Each end of a pool robot's scrubbing brush needs a part that closes its tube and is turned by a toothed track.

Positions run outward along the axis from the end of the brush's rubber sleeve.

- The PVC tube ends at 8 mm: 60 mm outside, bored to 56 mm with a 0.6° taper, 21 mm deep, with a 0.5 mm chamfer at the mouth. Its end has one notch, 6 mm wide and 7 mm deep with a round bottom.
- The track is 21 mm wide, from 11 to 32 mm. It is 3 mm thick, with teeth at 10.5 mm pitch, 2.5 mm high, 5.2 mm at the root. It needs 20 teeth here. It is TPU and made short: wheels and rollers stretch it by 1.4%, and this wheel stands 0.8 mm outside the track's slack inner face.
- A journal flange sits at 32.5 mm, with a 53.85 mm spigot 3 mm deep and four notches 2.15 mm wide. Its middle reaches in to 24.5 mm and takes one 4.2 x 13 mm screw. Four 6 mm holes pass through it at 20.5 mm radius, midway between the notches.
- Torque in a jam: 7.5 N m.
- The tube must flood quickly.
- Sandy water; 400,000 a year.

Teeth that run wet and sandy against a track suggest acetal, and 400,000 a year suggests injection moulding. One piece combines plug, web and toothed drum.

The plug is a tapered spigot, 56.08 mm across and 20 mm long, pressed into the tube. Two ribs beside each other form a key 5.7 mm wide in the notch. If the key alone carried 7.5 N m at 29 mm radius, that is 260 N on 4 x 2 mm of PVC, or 32 MPa; the press fit helps.

The drum has 20 grooves and is 65.4 mm across. It is hollow, with a 54 mm bore that centres the journal flange, and four keys in the bore drive that flange. A 9.5 mm boss on four thin ribs takes the screw.

Four 6 mm holes through the 2.5 mm web flood the tube. A 72 mm skirt covers the tube's bare end.

The part in FreeCAD (millimetres):

```python
"""End cap. z = 0 lies at the sleeve's end."""

import math
import FreeCAD as App
import Part
from FreeCAD import Vector

DRAFT = 0.6  # degrees, on the deep moulded faces along a pull
LEAN = math.tan(math.radians(DRAFT))
COVER_R = 1.2
SEAT_R = 0.5
Z = Vector(0, 0, 1)
SIDES = (1, -1)
PILOT = 3.4
BOSS = 9.5
BRUSH_L = 304
TUBE_L = 320
KEY_W = 6
KEY_L = 7
SEAT_D, SEAT_L = 56, 20  # the tube's ends are bored to the taper of the caps' spigots
FLOOD_R, FLOOD_D = 20.5, 6  # holes by which the tubes fill, or the robot would float
RIM_D = 72
TRACK_Y, TRACK_W, BELT_T, PITCH = 163, 21, 3, 10.5
TOOTH = (5.2, 3, 2.5)
WHEEL_TEETH = 20
WHEEL_R = WHEEL_TEETH * PITCH / math.tau
WHEEL_Y, WHEEL_W = TRACK_Y - 0.5, TRACK_W + 1
WHEEL_STRETCH = 0.8
PRESS = 0.08


def peg(at, way, d, length, draft=DRAFT):
    """A boss or core pin, d across at its root."""
    return Part.makeCone(d / 2, d / 2 - length * math.tan(math.radians(draft)), length, at, way)


def rib(x0, x1, y0, y1, z0, z1, way):
    """A block that narrows along way."""
    y0, y1 = sorted((y0, y1))
    root, end = (z0, z1) if way.z > 0 else (z1, z0)
    wires = []
    for z, e in ((root, 0), (end, (z1 - z0) * LEAN)):
        points = [Vector(x0 + e, y0 + e, z), Vector(x1 - e, y0 + e, z), Vector(x1 - e, y1 - e, z), Vector(x0 + e, y1 - e, z)]
        wires.append(Part.makePolygon(points + points[:1]))
    return Part.makeLoft(wires, True, True)


def polar(shape, count, start=0):
    """Copies of a shape, evenly spaced about the z axis."""
    return [shape.rotated(Vector(0, 0, 0), Z, start + i * 360 / count) for i in range(count)]


def rounded(part, spots, radius):
    """Rounds the circular edges of a turned part that start at these places of its section."""
    edges = [e for e in part.Edges
             if any(all(v.Point.distanceToPoint(Vector(x, 0, z)) < 0.001 for v in e.Vertexes) for x, z in spots)]
    return part.makeFillet(radius, edges)


def toothed(pitch_r, teeth, z0, z1):
    """A drum with a groove for each of the track's teeth, the first along +x; it narrows toward z1."""
    tip, (root, top, high) = pitch_r - BELT_T / 2, TOOTH
    drum = peg(Vector(0, 0, z0), Z, 2 * (tip + WHEEL_STRETCH), z1 - z0)
    wires = []
    for z, e in ((z0, 0), (z1, (z1 - z0) * LEAN)):
        points = [Vector(tip - high - 0.3 - e, -top / 2 - 0.3 - e, z), Vector(tip + 1.4, -root / 2 - 0.9 - e, z),
                  Vector(tip + 1.4, root / 2 + 0.9 + e, z), Vector(tip - high - 0.3 - e, top / 2 + 0.3 + e, z)]
        wires.append(Part.makePolygon(points + points[:1]))
    groove = Part.makeLoft(wires, True, True)
    return drum.cut(polar(groove, teeth))


CAP_WEB, CAP_RIM = (TUBE_L - BRUSH_L) / 2, WHEEL_Y - BRUSH_L / 2
CAP_END, CAP_BORE, CAP_BOSS, HUB_KEY = CAP_RIM + WHEEL_W, 54, CAP_RIM + 14, 2.4

seat, tip = (SEAT_D + PRESS) / 2, CAP_WEB - SEAT_L
section = [(0, CAP_WEB), (seat - 2.5, CAP_WEB), (seat - 2.25, tip), (seat - 0.9, tip), (seat - (SEAT_L - 1.5) * LEAN, tip + 1.5), (seat, CAP_WEB),
           (RIM_D / 2 - 2.5, CAP_WEB), (RIM_D / 2 - 2.4, 0), (RIM_D / 2, 0), (RIM_D / 2 - 0.15, CAP_RIM), (0, CAP_RIM)]
profile = Part.Face(Part.makePolygon([Vector(x, 0, z) for x, z in section + section[:1]]))
cap = profile.revolve(Vector(0, 0, 0), Z, 360)
cap = rounded(cap, [(seat - 2.5, CAP_WEB), (RIM_D / 2 - 2.5, CAP_WEB)], COVER_R)
cap = rounded(cap, [(seat, CAP_WEB)], SEAT_R)

cap = cap.fuse(toothed(WHEEL_R, WHEEL_TEETH, CAP_RIM, CAP_END)).removeSplitter()
end = Vector(0, 0, CAP_END)
cap = cap.cut([peg(end, -Z, CAP_BORE, WHEEL_W), peg(end, -Z, CAP_BORE + 2 * SEAT_R, SEAT_R + 0.1, 45)])
cap = cap.fuse(peg(Vector(0, 0, CAP_RIM), Z, BOSS, CAP_BOSS - CAP_RIM)).removeSplitter()

# the roots of the bore and of the boss
roots = [e for e in cap.Edges
         if all(abs(v.Z - CAP_RIM) < 0.001 and math.hypot(v.X, v.Y) < CAP_BORE / 2 for v in e.Vertexes)]
cap = cap.makeFillet(COVER_R, roots)

ribs = polar(rib(3.5, CAP_BORE / 2 + 1, -0.9, 0.9, CAP_RIM, CAP_BOSS - 2, Z), 4)
keys = polar(rib(CAP_BORE / 2 - 3, CAP_BORE / 2 + 1, -HUB_KEY / 2, HUB_KEY / 2, CAP_RIM, CAP_END - 0.3, Z), 4)  # keys of the hub flange
cap = cap.fuse(ribs).removeSplitter()
cap = cap.fuse(keys).removeSplitter()
cap = cap.cut(peg(Vector(0, 0, CAP_BOSS), -Z, PILOT + 0.1, 14.5))

hole = Part.makeCylinder(FLOOD_D / 2, CAP_RIM - CAP_WEB + 2, Vector(FLOOD_R, 0, CAP_WEB - 1))
cap = cap.cut(polar(hole, 4, 45))

# two ribs are the key in the tube's notch
notch = [rib(seat - 1, RIM_D / 2 - 1.5, s * (KEY_W / 2 - 1.8), s * (KEY_W / 2 - 0.15), CAP_WEB - KEY_L + KEY_W / 2, CAP_WEB, -Z) for s in SIDES]
cap = cap.fuse(notch).removeSplitter()

result = cap
Part.show(result)
```
